- The T-shaped body of a robot arm's large joint: it holds the drive and carries the neighbouring joint, or on every second one the upper arm's tube, on a side branch.
- Datum: the drive's axis and the mouth plane. The branch axis crosses 106 mm up, and the branch's seam is 115 mm out.
- Drive, put in through the mouth: a 159.9 mm flange seats 34 mm up, held by twelve M6 screws on a 144 mm circle. Behind it the drive is 128 mm across, up to 146.5 mm; brake and electronics, up to 117 mm across, continue to 195 mm.
- Mouth seal: 162 mm outside, 5 mm wide.
- In the branch: a 145.9 mm spigot, 15 mm long, with twelve radial M5 threads and four 8 mm dowels at 0°, 90°, 180° and 300°, counted from the mouth's side, anticlockwise as one looks into the branch. A 1.5 mm rubber band covers them.
- A domed cap closes the far end. Leads pass into the branch.
- Peak load: 840 N m.
- Dust, paint. 200 a year.

A hollow T with blended corners would waste most of a milled block, so it is sand cast in A356 and aged to T6. One core forms the whole inside and is held at three openings: mouth, branch and cap end. Only these three ends are machined.

The body is 168 mm across with 6 mm walls, bored down to 4 mm at the mouth and 3 mm round its seal, below the drive's ring. Stress does not set them: at the branch's end, 161 mm outside and 146 mm inside, 840 N m gives about 6 MPa. A 22 mm outside blend eases the corner.

An inner ring holds the drive's threads, and its 130 mm opening passes the 128 mm drive. The dowels carry the torque: 840 / 0.073 / 4 = 2.9 kN each, or 48 MPa on 7.5 mm of wall. Under the upper arm, the 840 N m bends the branch instead: three dowels then pull against the far side of the spigot's seat, 133, 70 and 70 mm away. The farthest takes 840 × 0.133 / (0.133² + 2 × 0.07²) = 4.1 kN, or 68 MPa, and shears the 3.5 mm between its hole and the branch's end with 4100 / (2 × 3.5 × 7.5) = 78 MPa. A356-T6 yields at 165 MPa, and in shear at about 95 MPa, so it holds even without the screws' help. The screws only draw the parts together, and their heads are sunk under the band's recess.

The cap face slopes by 16°. It clears the branch on one side and drops to 144 mm on the other, so the brake and electronics can be reached from the side.

The part in CadQuery (millimetres):

```python
"""Large joint housing."""

import math
import cadquery as cq

CLEAR = 5.5  # M5
SINK = 2.24  # ISO 10642 head, in diameters
EDGE = 0.5  # lead-in on turned edges
SEAM = 1
BAND_T = 1.5
CAN_FLANGE = 4
CAST_WALL = 6
CAST_R = 2.5
SINK_UNDER = 0.3

d, branch, height, reach, top, high, slant, blend = 168, 164, 106, 116, 101, 86, 16, 22
mouth, spigot, skirt = 160, 146, 15
screw_m, screw_count = 5, 12
dowel_d, dowel_angles = 8, (0, 90, 180, 300)
web, out_z, flange_t = 8, 22, 11
ring = (144, 12, 6, 30)
can_d = 128
seal = (162, 5)

# the stack along the joint
wide = d - 2 * CAST_WALL
shoulder = web + out_z + CAN_FLANGE
thread = ring[3] - flange_t - CAN_FLANGE + 2
room_z = shoulder + thread
cap_z = height + top
slope = math.tan(math.radians(slant))
cap_mid = height + high - d / 2 * slope

# outside: two cylinders with a blend between them, trimmed at the foot, the branch's end and the slanted cap
z0, z1 = -40, cap_z + 60
x1 = reach + 40
housing = (
    cq.Workplane("XY")
    .cylinder(z1 - z0, d / 2)
    .rotate((0, 0, 0), (0, 0, 1), 180)
    .translate((0, 0, (z0 + z1) / 2))
    .union(
        cq.Workplane("XY")
        .cylinder(x1, branch / 2)
        .rotate((0, 0, 0), (0, 1, 0), 90)
        .translate((x1 / 2, 0, height))
    )
)
housing = housing.edges("not (%LINE or %CIRCLE)").fillet(blend)

end = reach - SEAM
trim = (
    cq.Workplane("XZ")
    .polyline([(-d, 0), (end, 0), (end, cap_mid + end * slope), (-d, cap_mid - d * slope)])
    .close()
    .extrude(d, both=True)
)
housing = housing.intersect(trim)

# inside of the branch, with the bore for the spigot and its lead-in
seat = end - skirt
branch_r = branch / 2 - CAST_WALL - 1
branch_room = (
    cq.Workplane("XZ", origin=(0, 0, height))
    .moveTo(0, 0)
    .lineTo(0, branch_r)
    .lineTo(seat - CAST_WALL - CAST_R, branch_r)
    .tangentArcPoint((seat - CAST_WALL, branch_r - CAST_R), relative=False)
    .lineTo(seat - CAST_WALL, spigot / 2 - 6)
    .lineTo(seat, spigot / 2 - 6)
    .lineTo(seat, spigot / 2)
    .lineTo(end - EDGE, spigot / 2)
    .lineTo(end + 1, spigot / 2 + EDGE + 1)
    .lineTo(end + 1, 0)
    .close()
    .revolve(360, (0, 0), (1, 0))
)
# the ring of threads runs on across the branch
branch_room = branch_room.cut(cq.Workplane("XY").circle(d / 2 - 1).extrude(room_z + 1))

# inside of the main tube, with the seat and lead-in for the seal
main_room = (
    cq.Workplane("XZ")
    .moveTo(0, -1)
    .lineTo(seal[0] / 2 + EDGE + 1, -1)
    .lineTo(seal[0] / 2, EDGE)
    .lineTo(seal[0] / 2, seal[1])
    .lineTo(mouth / 2, seal[1])
    .lineTo(mouth / 2, shoulder)
    .lineTo(can_d / 2 + 1, shoulder)
    .lineTo(can_d / 2 + 1, room_z)
    .lineTo(wide / 2 - CAST_R, room_z)
    .tangentArcPoint((wide / 2, room_z + CAST_R), relative=False)
    .lineTo(wide / 2, cap_z + 80)
    .lineTo(0, cap_z + 80)
    .close()
    .revolve(360, (0, 0), (0, 1))
)
housing = housing.cut(branch_room.union(main_room))

# The branch's end, which slides over the spigot: rebate for the band, and holes for screws and dowels.
band_r = branch / 2 - BAND_T
housing = housing.cut(
    cq.Workplane("YZ", origin=(seat, 0, height))
    .circle(branch / 2 + 4)
    .circle(band_r)
    .extrude(skirt + 1)
)

# Holes for ISO 10642 heads; the head's top lies so far under the band's seat.
depth = (branch - spigot) / 2
rise = (SINK * screw_m - CLEAR) / 2
screw = (
    cq.Workplane("XY")
    .polyline([
        (band_r - depth, 0),
        (band_r - depth, CLEAR / 2),
        (band_r - SINK_UNDER - rise, CLEAR / 2),
        (band_r + 0.2, SINK * screw_m / 2 + SINK_UNDER + 0.2),
        (band_r + 0.2, 0),
    ])
    .close()
    .revolve(360, (0, 0), (1, 0))
    .val()
)
# The dowels carry the torque between spigot and branch; the screws only draw the two together.
dowel = (
    cq.Workplane("YZ", origin=(spigot / 2 - 1, 0, 0))
    .circle(dowel_d / 2)
    .extrude(depth + 2)
    .val()
)
middle = cq.Location(cq.Plane(origin=(end - skirt / 2, 0, height), xDir=(0, 0, -1), normal=(1, 0, 0)))
holes = [(screw, (k + 0.5) * 360 / screw_count) for k in range(screw_count)]
holes += [(dowel, angle) for angle in dowel_angles]
for tool, angle in holes:
    place = middle * cq.Location((0, 0, 0), (0, 0, 1), angle)
    housing = housing.cut(cq.Workplane(obj=tool.moved(place)))

# ring of threads
housing = housing.cut(
    cq.Workplane("XY", origin=(0, 0, shoulder))
    .polarArray(ring[0] / 2, 180 / ring[1], 360, ring[1])
    .circle(ring[2] / 2)
    .extrude(thread + CAST_R)
)

result = housing
```
